- Job: carries the motor of a valve actuator, closes the gear housing and distributes its compressed air, up to 7 bar.
- Datum: shaft axis and the gear housing's top face.
- Motor: 42 mm square, pilot 22, four M3 threads on a 31 mm square, at (−48, 0), face at height 8.
- Gear housing: dowels of 5 at (−80, ±24), M5 threads at (−62, ±44); air to the piston at (38, 0). A screw head on the axis, 10 across, rises to 4.
- Four M6 x 90 screws at (−18, ±47), (24, ±23) run 79 mm below the housing's top, clamping the whole actuator.
- Solenoid valve on top: inlet, outlet and exhaust at (26, −7), (26, 0), (26, 7); M3 screws at (26, ±13.5). Pressure sensor, M5, at (11, 0), on the outlet.
- A controller sits flat on top, up to x 47.5, on two 5 mm dowels at (4.6, −37.3) and (−45, 47.5). Supply fitting and silencer, 1/8 pipe, 13 mm hexagon, stay outside it.

Using the plate itself as the air manifold saves loose tubing inside the controller. It is milled from 23 mm of aluminium 6061-T6.

Five 4.2 mm galleries are drilled straight in from the edges at height 5 and closed with M5 set screws. The middle one joins valve outlet, sensor and piston. The outer two, each met by a short cross drilling, serve inlet and exhaust. Between neighbours at least 2 mm of metal remains, at the plugs' threads, ample for 7 bar.

Two ears carry the pipe threads at (57, ±12), so a 13 mm hexagon stands clear of the controller.

The motor stands in a 46 mm pocket on an 8 mm floor, with its screws sunk from below. A recess 5 deep clears the screw head on the axis. The M6 heads sink 12 mm and the M5 heads 8 mm, which leaves the top flat for the controller and sets the M6 seats at height 11. Gear dowel holes are 5.05 for an easy fit; the controller's dowels are pressed in.

The part in CadQuery (millimetres):

```python
"""Adapter plate."""

from math import acos, atan2, cos, hypot, radians, sin
import cadquery as cq

PIPE_D = 9.73
FLANK_ANGLE = 56
FLANK_OUT = 41


def flank(y, r):
    """The circle that touches the actuator's slanted flank."""
    return (FLANK_OUT - r - abs(y) * sin(radians(FLANK_ANGLE))) / cos(radians(FLANK_ANGLE)), y, r


def both_sides(half):
    return half + [(x, -y, *rest) for x, y, *rest in reversed(half)]


CASE = both_sides([(-68, -31, 24), flank(-20, 35), flank(-10, 14)])
EAR_X, EAR_Y, EAR_R = 57, 12, 10
DRIVE = both_sides([*CASE[:2], flank(-30.5, -8.5), (EAR_X, -EAR_Y, EAR_R)])
ADAPTER_H = 23
MOUNT_SCREWS, MOUNT_SINK = both_sides([(-18, -47), (24, -23)]), 12  # through the whole actuator, which comes off as one
ADAPTER_SCREWS, ADAPTER_SINK = both_sides([(-62, -44)]), 8
AIR_DROP, DOWEL_D, DOWEL_DEPTH, DOWEL_IN = (38, 0), 5, 8, 7.5
GEAR_DOWELS = [(-80, -24), (-80, 24)]
TIGHT = 0.02
MODULE = 0.8
SECTOR_TEETH = 96
PINION_TEETH = 24
MOTOR_X = -MODULE * (SECTOR_TEETH + PINION_TEETH) / 2
MOTOR_HOLES = 31
MOTOR_PILOT = 22
MOTOR_SEAT = 8
MOTOR_SINK = 3.5
MOTOR_ROOM = 46
SENSOR_AT, HEAD_ROOM = (11, 0), (12, 5)  # the sensor reads the air pressure at the piston
SOLENOID_X, PORT_PITCH, SOLENOID_HOLES, GALLERY_Z, GALLERY_D, DROP_D = 26, 7, 27, 5, 4.2, 3.4
MOTOR_SCREWS = [(MOTOR_X + i * MOTOR_HOLES / 2, j * MOTOR_HOLES / 2) for i in (-1, 1) for j in (-1, 1)]
SOLENOID_SCREWS = [(SOLENOID_X, side * SOLENOID_HOLES / 2) for side in (-1, 1)]
AIR_PORTS, VALVE_PORTS = both_sides([(EAR_X, -EAR_Y)]), [(SOLENOID_X, k * PORT_PITCH) for k in (-1, 0, 1)]  # in, out; P, A, R
LOCKS = [  # set screws on two dowels hold the controller
    cq.Location((0, 0, 0), (0, 0, 1), -FLANK_ANGLE) * cq.Location((FLANK_OUT, -17, 0)),
    cq.Location((-45, 55, 0), (0, 0, 1), 90),
]
DOWELS = [(at * cq.Location((-DOWEL_IN, 0, 0))).toTuple()[0][:2] for at in LOCKS]
GALLERIES = [
    (cq.Plane((EAR_X + EAR_R, y, GALLERY_Z), (0, 1, 0), (1, 0, 0)), EAR_X + EAR_R - x + 2)
    for x, y in (VALVE_PORTS[0], SENSOR_AT, VALVE_PORTS[2])
]
GALLERIES += [
    (cq.Plane((EAR_X, side * (EAR_Y + EAR_R), GALLERY_Z), (1, 0, 0), (0, side, 0)), EAR_Y + EAR_R - PORT_PITCH)
    for side in (-1, 1)
]
CLEAR = {3: 3.4, 4: 4.5, 5: 5.5, 6: 6.6, 8: 9}


def belt(circles):
    """The outline of a belt that runs anticlockwise round the circles."""
    spans = []
    for (x0, y0, r0), (x1, y1, r1) in zip(circles, circles[1:] + circles[:1]):
        angle = atan2(y1 - y0, x1 - x0) - acos((r0 - r1) / hypot(x1 - x0, y1 - y0))
        dx, dy = cos(angle), sin(angle)
        spans.append(((x0 + dx * r0, y0 + dy * r0), (x1 + dx * r1, y1 + dy * r1)))
    outline = cq.Workplane("XY").moveTo(*spans[0][0])
    for (_, end), (onward, _) in zip(spans, spans[1:] + spans[:1]):
        outline = outline.lineTo(*end).tangentArcPoint(onward, relative=False)
    return outline.close()


def bores(level, places, d, depth):
    """Holes that go down from a height, or up if the depth is negative."""
    return cq.Workplane("XY", origin=(0, 0, level)).pushPoints(places).circle(d / 2).extrude(-depth)


motor_room = (
    cq.Workplane("XY", origin=(MOTOR_X, 0, MOTOR_SEAT))
    .rect(MOTOR_ROOM, MOTOR_ROOM)
    .extrude(ADAPTER_H)
    .edges("|Z")
    .fillet(7)
)

adapter = belt(DRIVE).extrude(ADAPTER_H).cut(motor_room)
for holes in [
    (MOTOR_SEAT, [(MOTOR_X, 0)], MOTOR_PILOT + 0.05, MOTOR_SEAT),
    (MOTOR_SEAT, MOTOR_SCREWS, CLEAR[3], MOTOR_SEAT),
    (0, MOTOR_SCREWS, 6.5, -MOTOR_SINK),
    (0, [(0, 0)], HEAD_ROOM[0], -HEAD_ROOM[1]),
    (ADAPTER_H, ADAPTER_SCREWS, CLEAR[5], ADAPTER_H),
    (ADAPTER_H, ADAPTER_SCREWS, 11, ADAPTER_SINK),
    (ADAPTER_H, MOUNT_SCREWS, CLEAR[6], ADAPTER_H),
    (ADAPTER_H, MOUNT_SCREWS, 11, MOUNT_SINK),
    (ADAPTER_H, GEAR_DOWELS, DOWEL_D + 0.05, ADAPTER_H),
    (ADAPTER_H, DOWELS, DOWEL_D - TIGHT, DOWEL_DEPTH + 1),
    (ADAPTER_H, [SENSOR_AT], 5, 7),
    (ADAPTER_H, SOLENOID_SCREWS, 3, 8),
    (ADAPTER_H, AIR_PORTS, PIPE_D, 9),
    (ADAPTER_H, [*AIR_PORTS, *VALVE_PORTS, SENSOR_AT], DROP_D, ADAPTER_H - GALLERY_Z),
    (0, [AIR_DROP], DROP_D, -GALLERY_Z),
]:
    adapter = adapter.cut(bores(*holes))

for plane, depth in GALLERIES:
    adapter = adapter.cut(cq.Workplane(plane).circle(GALLERY_D / 2).extrude(-depth))
    adapter = adapter.cut(cq.Workplane(plane).circle(5 / 2).extrude(-6.5))

result = adapter
```
